A hose swivel on a 700 bar tool has a spindle that turns in a fixed stem. This nut sits on the spindle's inner end, in the oil, and keeps the pressure from blowing the spindle out.

- Spindle: sealed at 12 mm diameter, so the oil pushes it outward with 7.9 kN. Its end is threaded M10 x 1 beyond a shoulder, with a 1.6 mm relief next to it. The nut is tightened on the shoulder and set in threadlocker, as the stem's face drags on it when the hose turns.
- Stem: bored 12 mm, with a flat end face that the nut bears on. The spindle's shoulder stands 0.1 mm proud of that face, so the swivel stays free when the nut is tight.
- Stem, spindle and nut go into the tool together through an M20 x 1.5 port, with a core of 18.4 mm.
- The piston leaves 7.9 mm of length from the shoulder.
- 1,000 a year.

Two diameters trap this nut: it must bear outside a 12 mm bore and pass an 18.4 mm port. A 15 mm hexagon does both. It is 17.3 mm over its corners, and its bearing ring from 12 to 15 mm is 64 mm², which carries 7.9 kN at 124 MPa. A 13 mm hexagon would leave 20 mm² and 400 MPa, above what plain C45 stands. A 16 mm one measures 18.5 mm over the corners and would not go through.

The length is 6.5 mm, which leaves 1.4 mm to the piston. After the spindle's relief and end chamfer, about 4.3 mm of thread are engaged. At the pitch diameter of 9.35 mm half of that length is steel and half is gap, so the shear there is near 125 MPa; plain C45 yields in shear at about 190 MPa.

So C45 is strong enough. The nut is sawn from hexagon bar, drilled, threaded M10 × 1 and phosphated. Both ends are chamfered at the corners, so either face can go against the stem.

The model, in CadQuery:

```python
"""Swivel nut."""

import cadquery as cq
from math import radians, sqrt, tan

KEEPER_THREAD = 10
KEEPER_L = 6.5
KEEPER_HEX = 15


def hexagon_ends(flats, height):
    """The turned profile that chamfers a hexagon's corners."""
    rim = flats / sqrt(3) + 0.1
    cut = (rim - flats / 2) * tan(radians(30))
    return [(flats / 2, 0), (rim, cut), (rim, height - cut), (flats / 2, height)]


def hexagon(flats, height):
    turned = (
        cq.Workplane("XZ")
        .polyline([(0, 0), *hexagon_ends(flats, height), (0, height)])
        .close()
        .revolve(360, (0, 0, 0), (0, 1, 0))
    )
    return cq.Workplane("XY").polygon(6, 2 * flats / sqrt(3)).extrude(height).intersect(turned)


blank = hexagon(KEEPER_HEX, KEEPER_L)
nut = blank.faces(">Z").workplane(origin=(0, 0, KEEPER_L)).hole(KEEPER_THREAD)

result = nut
```
